- Tightens a soft ferrule round the supply tube of an acid coupling.
- Datum: the end face of the branch it screws on to.
- Branch: M16 x 1 external thread, running 14 back from the face.
- Ferrule: its flat back, 12.4 in diameter, stands 3.3 out from the face when finger-tight. The nut must then advance another 1.5.
- Tube: 10 mm outside, passing through the nut.
- The socket's barrel lies alongside and leaves a 27 mm circle for the nut.
- Turned with a spanner; it also holds a 24 N pull on the tube.
- Acid drips and fumes, 5 to 50 °C, no metal.
- Quantity: 5,000 a year.

The nut is moulded in PFA on an unscrewing core, which forms the thread without a cut per piece.

The barrel alongside sets the size. A hexagon of 22 across flats would be 25.4 over its corners; they are trimmed to 25, inside the 27 circle. The flats are drafted so the nut leaves the mould.

The threaded bore is 14.5 deep. Finger-tight, with the ferrule 3.3 proud, about 11 mm of thread is engaged. After the last 1.5 mm the nut covers 12.7 of the branch's 14, so it does not run out of thread.

The floor that presses the ferrule is 3 mm thick, with a 10.3 hole that passes the tube but overlaps the ferrule's back by about 1 mm all round. Both ends are chamfered, and six low pips stand on the outer face.

The part in FreeCAD (millimetres):

```python
"""Ferrule nut. z runs from its open end out along the tube; finger-tight, the branch's end face lies at z = 11.2."""

import math

import FreeCAD as App
import Part
from FreeCAD import Vector

DRAFT = 0.75
PLAY = 0.3  # across a running fit
BRANCH_THREAD = 16
TUBE_D = 10
HEX_AF, HEX_D, HEX_L, HEX_DEPTH, HEX_END_D, HEX_CHAMFER = 22, 25, 17.5, 14.5, 20, 0.5
PIPS, PIP_CIRCLE, PIP_L, PIP_W, PIP_H = 6, 16.5, 5, 2, 0.5

Z = Vector(0, 0, 1)


def draft(length, angle=DRAFT):
    """What the draft adds to a diameter over this length."""
    return 2 * length * math.tan(math.radians(angle))


def hexagon(across_flats, z):
    """Hexagonal wire at height z, with a corner on +x."""
    r = across_flats / 2 / math.cos(math.radians(30))
    points = [Vector(r * math.cos(math.radians(60 * i)), r * math.sin(math.radians(60 * i)), z)
              for i in range(6)]
    return Part.makePolygon(points + points[:1])


def half_section(*points):
    """Half of a round piece's section, from (diameter, z) points."""
    corners = [Vector(d / 2, 0, z) for d, z in points]
    return Part.Face(Part.makePolygon(corners + corners[:1]))


def tapered_pip():
    """Slot-shaped pip, long in y, standing on the origin."""
    w, top_w = PIP_W / 2, (PIP_W - draft(PIP_H, 10)) / 2
    y = (PIP_L - PIP_W) / 2
    corners = [Vector(-w, -y, 0), Vector(w, -y, 0), Vector(top_w, -y, PIP_H), Vector(-top_w, -y, PIP_H)]
    middle = Part.Face(Part.makePolygon(corners + corners[:1])).extrude(Vector(0, 2 * y, 0))
    end = Part.makeCone(w, top_w, PIP_H, Vector(0, y, 0), Z, 180)
    return middle.multiFuse([end, end.rotated(Vector(0, 0, 0), Z, 180)]).removeSplitter()


nut = Part.makeLoft([hexagon(HEX_AF, 0), hexagon(HEX_AF - draft(HEX_L), HEX_L)], True, True)
turned = half_section((BRANCH_THREAD + 1, 0), (HEX_D - 2, 0), (HEX_D, HEX_CHAMFER), (HEX_D - draft(HEX_L), HEX_L - 2 * HEX_CHAMFER),
                      (HEX_END_D, HEX_L), (TUBE_D + PLAY, HEX_L), (TUBE_D + PLAY, HEX_DEPTH),
                      (BRANCH_THREAD, HEX_DEPTH), (BRANCH_THREAD, HEX_CHAMFER)).revolve(Vector(0, 0, 0), Z, 360)
nut = nut.common(turned)

pip = tapered_pip().translated(Vector(PIP_CIRCLE / 2, 0, HEX_L))
nut = nut.multiFuse([pip.rotated(Vector(0, 0, 0), Z, 360 * i / PIPS) for i in range(PIPS)])

result = nut.removeSplitter()
Part.show(result)
```
